Design the cover that closes a pool robot's drive socket and guides the shaft out into the water.

Datum: the socket's inner shoulder; outward is positive, in mm.

- The socket is 30.4 in bore with its mouth at 9. Pilot holes for three 2.9 screws lie on a 39 circle at 30°, 150° and 270°.
- A motor bracket in the socket, 27.5 inside, must be held down on its ledge at 1.6. Its rim ends at 6.2, and a 27 × 2 O-ring goes above it.
- Shaft: 6 across, with a 10 mm head that ends at 8. A grub screw at 1.5 holds it on the motor's shaft.
- It takes a flanged bush 6 × 8 × 6 (flange 12 × 1) and a lip seal 6 × 16 × 7.
- The wheel's blades pass at 26 radius, and its web begins at 23.
- A jammed blade pushes sideways with 8 N at 22.
- Chlorinated water, 1 m deep. 90,000 a year.

This one part centres the bush, the lip seal and the O-ring, so they stay in line with each other. It lives in chlorinated water, for which I choose glass-filled PP, injection moulded.

A 27.2 mm spigot leaves a radial gap of 1.6 mm in the bore, which squeezes the 2 mm O-ring by 20 %. The spigot goes down to 1.7 mm and traps the motor bracket on its way.

The bush goes in from the dry side. Its flange faces the shaft's head, so a pull on the wheel can't draw the shaft out. With the motor's shaft as the inner support, 8 N on the blade gives about 16 N at the bush, which is little for a 6 mm plastic one. Its 8 mm seat is reamed after moulding.

The lip seal is pressed in from the wet side onto a shoulder, where water pushes it home. Its seat is 16 mm: a rubber-cased 16 mm seal is itself made 0.15 to 0.3 mm oversize, and that is its grip. A seat of 15.7 mm would be too tight, with a grip of 0.45 to 0.6 mm. The nose round it is about 20 mm across and ends at 22.3 mm, just short of the wheel's web.

The part in CadQuery (millimetres):

```python
"""Carrier. The bush sits in a reamed 8 H7 seat, shut in by the shaft's head; the rubber-cased lip seal is pressed down onto a shoulder, where the water holds it; the O-ring lies on the spigot."""

import math
import cadquery as cq

WALL = 2.5
DRAFT = math.tan(math.radians(0.6))  # on ribs, bosses and bores
LEDGE = 1.6
SOCKET_L = 9
SOCKET_BORE = 30.4
GLAND_D = 27.2
CARRIER_PCD, CARRIER_ANGLES = 39, (30, 150, 270)
FLANGE_TOP = SOCKET_L + WALL
BUSH_D, BUSH_L, BUSH_FLANGE = 8, 6, (12, 1)
SEAL_D, SEAL_W = 16, 7  # the seat has the seal's nominal size; its rubber case is made oversize and gives the grip
SEAL_SEAT = FLANGE_TOP + 3
BUSH_SEAT = SEAL_SEAT - BUSH_L + BUSH_FLANGE[1]
NOSE_END = SEAL_SEAT + SEAL_W + 0.8


def post(d, root, tip):
    """A round boss, d across at its tip, with draft toward its root."""
    return turned([(0, root), (d / 2 + DRAFT * abs(tip - root), root), (d / 2, tip), (0, tip)])


def turned(profile):
    """The solid of revolution of a closed profile (r, z)."""
    return cq.Workplane("XZ").polyline(profile).close().revolve(360, (0, 0, 0), (0, 1, 0))


CARRIER_SCREWS = [(CARRIER_PCD / 2 * math.cos(math.radians(a)), CARRIER_PCD / 2 * math.sin(math.radians(a))) for a in CARRIER_ANGLES]

spigot, seal, lip = GLAND_D / 2, SEAL_D / 2, SEAL_SEAT + SEAL_W
flange_r = SOCKET_BORE / 2 + 2.2
flange = (
    cq.Workplane("XY", origin=(0, 0, SOCKET_L))
    .circle(flange_r)
    .extrude(WALL)
    .pushPoints(CARRIER_SCREWS)
    .circle(3.4)
    .extrude(WALL)
)
flange = (
    flange.edges("|Z")
    .filter(lambda e: abs(math.hypot(e.Center().x, e.Center().y) - flange_r) < 1e-4 and abs(e.Center().y) > 1)
    .fillet(2)
)
screw_holes = (
    cq.Workplane("XY", origin=(0, 0, SOCKET_L))
    .pushPoints(CARRIER_SCREWS)
    .circle(1.6)
    .extrude(WALL)
)

hub, core = BUSH_FLANGE[0] / 2 + 0.2, SEAL_SEAT - 2.2
result = (
    flange.cut(screw_holes)
    .union(turned([(spigot - 2.2, SOCKET_L), (spigot - 2.1, LEDGE + 0.1), (spigot - 0.5, LEDGE + 0.1), (spigot - 0.06, LEDGE + 1), (spigot + 0.01, SOCKET_L)]))
    .union(post(SEAL_D + 4, FLANGE_TOP, NOSE_END))
    .cut(turned([(0, SOCKET_L), (seal + 0.1, SOCKET_L), (seal, core), (hub + 0.05, core), (hub, BUSH_SEAT), (BUSH_D / 2 + 0.3, BUSH_SEAT), (BUSH_D / 2, BUSH_SEAT + 0.4), (BUSH_D / 2, SEAL_SEAT),
                 (seal - 0.03, SEAL_SEAT), (seal + 0.035, lip), (seal + 0.4, NOSE_END), (0, NOSE_END)]))
)
```
